- Holds a pair of thrust bearings in their housing, at one end of a U-shaped rail.
- Datum: housing face x = 0, +x towards the carriage; screw axis y = z = 0.
- Outer rings: 22 mm outside, 13 mm inside, their faces 2 mm below the housing face. They must be clamped hard, with no play under 360 N either way.
- The inner rings, 12.5 mm across, and a 12 mm shaft turn at 3,000 rpm and must not be touched.
- Housing threads: four M3 on a 28 mm circle, 30 degrees from horizontal, tightened to 0.5 Nm.
- The rail's floor runs below, at z -15.6 in the middle; its walls are at y ±21.3.
- Two rubber stoppers, 7 mm across, strike this part at y ±11, z 0.
- Every millimetre towards the carriage costs stroke.
- Quantity: 1,200 a year.

The cover must press on the rings, never on the housing. Its spigot therefore reaches 2 mm into the bore while the flange stays 0.5 mm clear of the face. Four M3 screws at 0.5 Nm pull about 0.5 / (0.2 x 0.003) = 830 N each, 3.3 kN together, well over the 360 N of thrust.

The screws bend the flange across that gap. I make it of C45 steel, so that 2.5 mm is enough and the cover takes only 3 mm of stroke. It is milled from flat bar and blackened.

The spigot is 21.95 mm across for the 22 mm seat. An 18 mm recess, 1 mm deep, keeps it off the inner rings, and the 13 mm bore clears the shaft by 0.5 mm.

A full 34 mm disc would reach z -17 and foul the rail's floor, so two flats cut it to 23 mm high. The stoppers land on plain flange between the screw heads.

CAD program (CadQuery, mm):

```python
"""Bearing cover. The spigot presses on the outer rings; the flange stays clear of the housing."""

from math import cos, radians, sin
import cadquery as cq

M3_CLEAR = 3.4
BREAK = 0.3
THRUST_D, THRUST_W, SEAT_DEPTH, LIP_D = 22, 7, 16, 18
COVER_D, COVER_AF, COVER_T, COVER_GAP, COVER_BORE, COVER_PCD = 34, 23, 2.5, 0.5, 13, 28
COVER_ANGLES = (30, 150, 210, 330)
SPIGOT_D, SPIGOT_X, SPIGOT_RECESS = THRUST_D - 0.05, 2 * THRUST_W - SEAT_DEPTH, 1


def around(diameter, angles):
    return [(diameter / 2 * cos(radians(a)), diameter / 2 * sin(radians(a))) for a in angles]


flange = (
    cq.Workplane("YZ", origin=(COVER_GAP, 0, 0))
    .circle(COVER_D / 2)
    .extrude(COVER_T)
    .intersect(cq.Workplane("XY").box(2 * COVER_D, 2 * COVER_D, COVER_AF))
)

spigot = (
    cq.Workplane("YZ", origin=(SPIGOT_X, 0, 0))
    .circle(SPIGOT_D / 2)
    .extrude(COVER_GAP - SPIGOT_X)
    .faces("<X")
    .edges()
    .chamfer(BREAK)
)

cover = (
    flange.union(spigot)
    .faces("<X")
    .workplane()
    .cboreHole(COVER_BORE, LIP_D, SPIGOT_RECESS)
    .faces(">X")
    .workplane()
    .pushPoints(around(COVER_PCD, COVER_ANGLES))
    .hole(M3_CLEAR)
)

result = cover
```
